Owners set the cutting height with a knob on the mower's left flank, sometimes with wet gloves. It turns a cam shaft and clicks into four positions, 90° apart; the full travel is 270°. It must stand 3 N m against its end stops.

Measure outward from the floor of its recess, radius 31. The shaft is 13.9 across with a flat 5.65 from the axis, free from 10 to its end at 14.8. Below that it runs in a fixed bush, 19.8 across, which ends at 9.8. The end has a 4.4 hole for a 3.9 tapping screw from inside, which reaches 10 beyond it. A sprung 5 mm ball sits at radius 25.8 in a tube, 9.6 across, ending at 11.6. A fixed stop, radius 14 to 17.8, ends at 9.3.

Angles run from forward through down. The ball is at 90°, and the stop spans 118.3° to 151.7°. At the 40 mm setting the flat faces 0°; the travel from there is +90° and -180°. Don't stand out beyond 32. Sun and rain; 60,000 a year.

A 3 N m twist should never reach the cam, so the knob carries its own stop lug. It spans 56°, centred on the shaft's flat; with the fixed stop's 33.4° that leaves 270° and a little play. The lug overlaps the fixed stop by 4. At a radius of 15.9 it takes 189 N, 11.8 from its root and 28° off its length: 167 N along it gives 15 MPa in bending, and 89 N outward, across its 3.6 of thickness, would give another 30. That would make about 45 MPa, where ASA yields, so the lug alone would have no margin at 3 N m. Two ribs, 2 thick and square to its length, therefore tie its ends to the socket, from 10.1, which clears the bush by 0.3, up to the disc's face. With a strip of the face 10 wide, one of them alone is a tee whose centroid lies 10.5 from the outward pull: 17 MPa in bending and 2 in tension make 19. Even on top of the lug's 15 that is 34 MPa, a quarter below yield.

The disc is 54 across, which leaves 4 of finger room in the recess. A bar, 11 wide and 44 long, stands 9 proud for a gloved grip and ends at 30.3. A D-shaped socket with 0.1 clearance turns the shaft, and a central boss takes the screw.

Four grooves, 1 deep, lie under the disc for the ball. The bar looks the same after every half turn, and with a tick over each groove the owner couldn't see which height is set. So the face has a single tick, at 270°, as a pointer: it points down at 20 mm, back at 30, up at 40 and ahead at 50. The panel's rim round the recess is only 2.4 wide, too narrow for figures. The shell's designer is therefore asked for a 30, a 40 and a 50, 6 tall, round the shell's opening for the knob, and the panel's designer for a 20 on the sill below it. Until they are there, the pointer tells the settings apart but names none.

ASA stands the sun. The knob is hollow with 2.2 walls, so most of the thick grip doesn't sink, and it leaves a simple two-part mould. Faint sinks can show at the grip's middle, where the boss leaves 3.8 of plastic beside the screw's hole, and on the face over the lug, which is 3.6 thick, and over its two ribs, which are nearly as thick as the face.

The model, in FreeCAD:

```python
"""Height dial, drawn at the 40 mm setting. x runs forward, y down, and z outward along the shaft's axis; the floor of the recess lies at z = 138.7."""

import math
import FreeCAD as App
import Part
from FreeCAD import Vector

RIB_DRAFT = math.tan(math.radians(0.6))
PILOT = 3.1
BOSS = 8
DIAL_D = 54
DIAL_FACE = 160
DIAL_BACK = 151
DIAL_STEP = 90                                          # degrees from one cutting height to the next
DIAL_LUG, DIAL_COVE = 28, 1.1                           # half the angle of the dial's stop lug, and the radius in its corners
CAM_SHAFT_D = 14
CAM_END = 153.5
DETENT_R = 25.8
BALL_D = 5
AXIS = Vector(0, 0, 1)


def oblong(x0, x1, y0, y1):
    return [(x0, y0), (x1, y0), (x1, y1), (x0, y1)]


def polar(r, degrees):
    return r * math.cos(math.radians(degrees)), r * math.sin(math.radians(degrees))


def pad(outline, z0, z1, grow):
    """A counterclockwise outline raised from z0 to z1 with draft: it has grown by grow at z1."""
    low = [Vector(x, y, z0) for x, y in outline]
    high = []
    for k, point in enumerate(low):
        a = (point - low[k - 1]).normalize()
        b = (low[(k + 1) % len(low)] - point).normalize()
        out_a, out_b = Vector(a.y, -a.x, 0), Vector(b.y, -b.x, 0)
        high.append(point + (out_a + out_b) * (grow / (1 + out_a.dot(out_b))) + Vector(0, 0, z1 - z0))
    sides = [[low[k - 1], low[k], high[k], high[k - 1]] for k in range(len(low))]
    faces = [Part.Face(Part.makePolygon(p + p[:1])) for p in [low, high] + sides]
    return Part.makeSolid(Part.makeShell(faces))


def box(x0, x1, y0, y1, z0, z1):
    return Part.makeBox(x1 - x0, y1 - y0, z1 - z0, Vector(x0, y0, z0))


def peg(z0, z1, d0, d1):
    """A round post or hole on the dial's axis from z0 to z1, d0 across at z0 and d1 at z1."""
    return Part.makeCone(d0 / 2, d1 / 2, z1 - z0, Vector(0, 0, z0), AXIS)


def boss(tip, root, d=BOSS):
    """A drafted boss, d across at its tip."""
    return peg(tip, root, d, d + 2 * RIB_DRAFT * abs(root - tip))


def bore(mouth, floor, d=PILOT):
    """A cored hole that narrows from its mouth."""
    depth = abs(floor - mouth)
    return peg(mouth, floor, d + RIB_DRAFT * min(depth, 10), d + RIB_DRAFT * (min(depth, 10) - 2 * depth))


def edges_at(solid, z, shortest, longest):
    """The edges at height z whose length lies between two limits."""
    return [e for e in solid.Edges if abs(e.CenterOfMass.z - z) < 0.01 and shortest < e.Length < longest]


def footed(solid, z, radius):
    """What hangs from a flat face at z, with a radius round its foot."""
    plate = box(-50, 50, -50, 50, z, z + 50)
    joined = solid.fuse(plate)
    return joined.makeFillet(radius, edges_at(joined, z, 0, 40)).cut(plate)


def dial_stop(first, last, tip, root):
    """A lug between two angles about the dial's axis: a hand's torque loads it square to one end, mostly along its length and partly outward."""
    return pad([polar(14, first), polar(17.8, first), polar(17.8, last), polar(14, last)], tip, root, RIB_DRAFT * abs(root - tip))


def dial_key(grow, z0, z1):
    taper = RIB_DRAFT * (z1 - z0)
    return peg(z0, z1, CAM_SHAFT_D + 2 * grow, CAM_SHAFT_D + 2 * (grow - taper)).cut(pad(oblong(5.7 + grow, 9, -9, 9), z0, z1, taper))


def dial_grip(r0, r1, z0, z1, edge):
    """The round-ended grip, r0 to each side at z0 and r1 at z1. edge rounds the end at z1."""
    y = (DIAL_D - 10) / 2 - 5.5
    end = Part.makeCone(r0, r1, z1 - z0, Vector(0, y, z0), AXIS, 180)
    section = [Vector(-r0, -y, z0), Vector(r0, -y, z0), Vector(r1, -y, z1), Vector(-r1, -y, z1), Vector(-r0, -y, z0)]
    middle = Part.Face(Part.makePolygon(section)).extrude(Vector(0, 2 * y, 0))
    grip = middle.fuse([end, end.rotated(Vector(0, 0, 0), AXIS, 180)]).removeSplitter()
    return grip.makeFillet(edge, edges_at(grip, z1, 0, 100))


def dial_body(t):
    disc = peg(DIAL_BACK - t, DIAL_FACE - t, DIAL_D - 2 * t, DIAL_D - 2 * t - 0.4)
    grip = dial_grip(5.5 - t, 4.9 - t, DIAL_FACE - 3, DIAL_FACE + 9 - t, max(2.6 - t, DIAL_COVE))
    body = disc.fuse(grip).removeSplitter()
    # the room's rim is rounded; the outside is coved round the grip
    edges = edges_at(body, DIAL_FACE - t, 100, 200) if t else edges_at(body, DIAL_FACE, 0, 100)
    return body.makeFillet(DIAL_COVE, edges)


top = DIAL_FACE + 9
socket = boss(DIAL_BACK - 2.2, top, CAM_SHAFT_D + 4.4).cut(dial_key(0.05, DIAL_BACK - 3, top))
# two ribs tie the lug's ends to the socket, against the outward part of the stop's push
ribs = [pad(oblong(6, 13.5, y - 0.9, y + 0.9), DIAL_BACK - 2.2, DIAL_FACE - 1, RIB_DRAFT * (DIAL_FACE - DIAL_BACK + 1.2)) for y in (-5.4, 5.4)]
lug = dial_stop(-DIAL_LUG, DIAL_LUG, DIAL_BACK - 7, top)

dial = dial_body(0).fuse([
    socket.common(box(-20, 20, -20, 20, 0, DIAL_BACK + 1)),
    dial_stop(-DIAL_LUG, DIAL_LUG, DIAL_BACK - 7, DIAL_BACK + 1),
    *ribs,
]).removeSplitter()

room = dial_body(2.2)
for kept in [boss(CAM_END, top), socket, footed(lug, DIAL_FACE - 2.2, DIAL_COVE), lug, *ribs]:
    room = room.cut(kept)
dial = dial.cut(room).removeSplitter()
dial = dial.cut(bore(CAM_END, CAM_END + 12.5))

for a in range(0, 360, DIAL_STEP):      # a notch for the detent ball at each height
    notch = Part.makeCylinder((BALL_D + 0.1) / 2, 6, Vector(DETENT_R - 3, 0, DIAL_BACK - 1.5), Vector(1, 0, 0))
    dial = dial.cut(notch.rotated(Vector(0, 0, 0), AXIS, a))
tick = box(23, 26, -0.6, 0.6, DIAL_FACE - 0.4, DIAL_FACE + 1)
dial = dial.cut(tick.rotated(Vector(0, 0, 0), AXIS, 270))      # a single tick, the pointer

result = dial.removeSplitter()
Part.show(result)
```
